Users connect hoses or screw caps to a circulating bath at a 1/4 NPT male thread, and this part joins that thread to a stainless pipe, 9.53 mm outside and 8.03 mm inside. The pipe comes through a 13.3 mm hole in an upright 1.5 mm stainless bracket and ends flush with the bracket's outer face, which is the datum; a hot plate lies 13.5 mm below the pipe's axis and a 6.35 mm tube runs 25.5 mm to one side. Water, glycol or silicone oil passes at 12 L/min, up to 0.48 bar and from -40 to +200 °C, fittings are tightened with a wrench again and again, and with two in each bath the yearly need is 4,000.

A tapered thread seals by being forced tight, so the part needs something to hold against the wrench. I turn it from 17 mm hexagon bar in stainless 304: a 6 mm collar keeps the flats, and a second wrench there spares the bracket and its weld. The collar's corners clear the plate below by 3.7 mm.

Behind the collar, a 13 mm spigot, 8 mm long, fits the bracket's hole. It is bored to 9.7 mm, so the pipe slides in and stops against a shoulder level with the bracket's outer face. Port, pipe and bracket are then welded.

In front there are 15 mm for the thread. The first 3 mm stay plain, so the threading tool can run out before the collar. The tip has a 1.2 mm chamfer to start the fitting.

The 8 mm bore continues the pipe's own 8.03 mm almost without a step. At 12 L/min the liquid moves at 200/50 = 4 m/s.

The model, in OpenSCAD:

```openscad
// Port.

$fn = 96;

SOCKET = 8;
SOCKET_D = 9.7;
PORT_HEX = 17;
PORT_COLLAR = 6;
PORT_SPIGOT = 13;
PORT_BORE = 8;
NPT_4 = 13.7;
NPT_4_TIP = 13.25;
NPT_TAPER = 1 / 16;
NPT_4_L = 15;
THREAD_LEAD_IN = 1.2;

eps = 0.01;

tip = PORT_COLLAR + NPT_4_L;
cone = (NPT_4 - NPT_4_TIP) / NPT_TAPER;
taper_angle = atan(NPT_TAPER / 2);

module disc(d, low, high) {
    translate([0, 0, low])
        cylinder(d = d, h = high - low);
}

module hexagon(across, height) {
    cylinder(d = across / cos(30), h = height, $fn = 6);
}

// Straight shank, tapered end and the lead-in chamfer, measured along the taper
module thread() {
    rotate_extrude()
        polygon([
            [0, PORT_COLLAR - eps],
            [NPT_4 / 2, PORT_COLLAR - eps],
            [NPT_4 / 2, tip - cone],
            [NPT_4_TIP / 2 + THREAD_LEAD_IN * sin(taper_angle),
             tip - THREAD_LEAD_IN * cos(taper_angle)],
            [NPT_4_TIP / 2 - THREAD_LEAD_IN, tip],
            [0, tip]
        ]);
}

difference() {
    union() {
        hexagon(PORT_HEX, PORT_COLLAR);
        disc(PORT_SPIGOT, -SOCKET, eps);
        thread();
    }
    disc(PORT_BORE, -eps, tip + eps);
    disc(SOCKET_D, -SOCKET - eps, 0);
}
```
